When a short circuit pulls in a breaker's magnet, this pin passes the blow on. It must first turn the trip bar, then knock the line contact open by at least 1.5 mm.

Distances run forward along the magnet's axis from the steel armature's front face at rest. The armature moves 2.7 mm. It has a socket 1.71 mm wide and 3 mm deep for you. The fixed steel pole stands from 2.7 to 9.3 mm. Its bore is 2.1 mm over the front 1.6 mm and wider behind, where a return spring with a 2.26 mm bore surrounds you. You go in from the front, after the magnet is assembled.

The trip bar's lug starts at 15.7 mm, or up to 0.4 mm further on with the play of its pivots, and its edge is 1.2 mm beside the axis. Pushed 0.54 mm, it frees the contact carrier; after 1.1 mm it is fully turned, and then the freed carrier gives way with it. The contact arm is at 18.9 mm; it pivots 7.5 mm from the axis, and its contact is 20.5 mm from that pivot. The pin must not carry the magnet's flux across the gap. It works in warm, still air; 30,000 a year.

Steel would bridge the magnetic gap and weaken the pull, so the pin is plastic: PBT-GF30, moulded with the parting line along its axis.

Two targets at different distances ask for two faces. The shaft, 1.8 mm thick, passes the lug with 0.3 mm to spare, and a 4.8 mm collar catches it. The collar's face stands at 14.9 mm, 0.8 mm short of the lug, which therefore frees the carrier at 1.3 mm of travel and is fully turned at 1.9 mm. The nose ends at 16.9 mm and reaches the contact arm at 2.0 mm, just afterwards. With all the pivots' play the lug is fully turned only at 2.3 mm, after the nose has struck, but it still frees the carrier first, at 1.7 mm.

The last 0.7 mm of travel opens the contact by 0.7 × 20.5/7.5 = 1.9 mm.

The shaft runs in the pole's bore with 0.15 mm all round. Its foot is pressed 3 mm into the armature with 0.09 mm of interference, and is tapered over its first 0.5 mm to find the socket through the bore. For a solid round foot that fit is too tight: steel squeezes it by 5%. At some 100 MPa on the socket's 16 mm² of wall and a friction of 0.25, pressing it home takes 400 N, or 160 MPa in the shaft, and this plastic crushes at about 125 MPa. The 3 mm foot is therefore a hexagon, 1.8 mm over its corners and 1.56 mm over its flats, so that only the corners are crushed. Each bears on a strip 0.17 mm wide, and all six on 3.1 mm² of wall: at 125 MPa and the same friction they take some 96 N, or 38 MPa in the shaft. The collar stays in front of the pole, so it needn't pass the bore.

The model, in CadQuery:

```python
"""Striker pin. Of plastic, so that it doesn't bridge the magnet's gap. Its collar turns the trip bar; then its nose hammers the line contact 1.9 open.
Z runs forward along the magnet's axis; its zero lies 12.9 in front of the armature's face at rest."""

import cadquery as cq

CARRIER_AXIS = (8, 42.5)
ARM_W = 4
STRIKE_LUG = (-5.2, -3.7, -9, -6)
YOKE_T = 1.2
YOKE_V = (-24, -4)
POLE_L = 5
STRIKER_PIN_D = 1.8
STRIKER_SOCKET = 3
STRIKER_COLLAR = (4.8, 1.2)
STRIKER_RUN, STRIKER_HIT, STRIKER_TRAVEL = 0.8, 2, 2.7  # to the trip bar, to the contact arm and to the pole; the pivots' play adds 0.4 to the first

CONTACT_FACE = CARRIER_AXIS[0] - ARM_W / 2
POLE_FACE = YOKE_V[1] - YOKE_T - POLE_L
STRIKER_FACE = POLE_FACE - STRIKER_TRAVEL

r, rim, foot = STRIKER_PIN_D / 2, STRIKER_COLLAR[0] / 2, STRIKER_FACE - STRIKER_SOCKET
face, nose = CARRIER_AXIS[0] + STRIKE_LUG[0] - STRIKER_RUN, CONTACT_FACE - STRIKER_HIT

result = (
    cq.Workplane("XZ")
    .moveTo(0, foot)
    .lineTo(r - 0.2, foot)
    .lineTo(r + 0.2, foot + 1)  # the foot is left wide here, and cut to a hexagon below
    .lineTo(r + 0.2, STRIKER_FACE)
    .lineTo(r, STRIKER_FACE)
    .lineTo(r, face - STRIKER_COLLAR[1] - 0.5)
    .tangentArcPoint((0.5, 0.5))
    .lineTo(rim, face - STRIKER_COLLAR[1])
    .lineTo(rim, face)
    .lineTo(r, face)
    .lineTo(r, nose - 0.3)
    .tangentArcPoint((-0.3, 0.3))
    .lineTo(0, nose)
    .close()
    .revolve(360, (0, 0), (0, 1))
    # Only the corners of the hexagon are crushed in the armature's socket
    .cut(cq.Workplane("XY", origin=(0, 0, foot)).circle(rim).polygon(6, STRIKER_PIN_D).extrude(STRIKER_SOCKET))
)
```
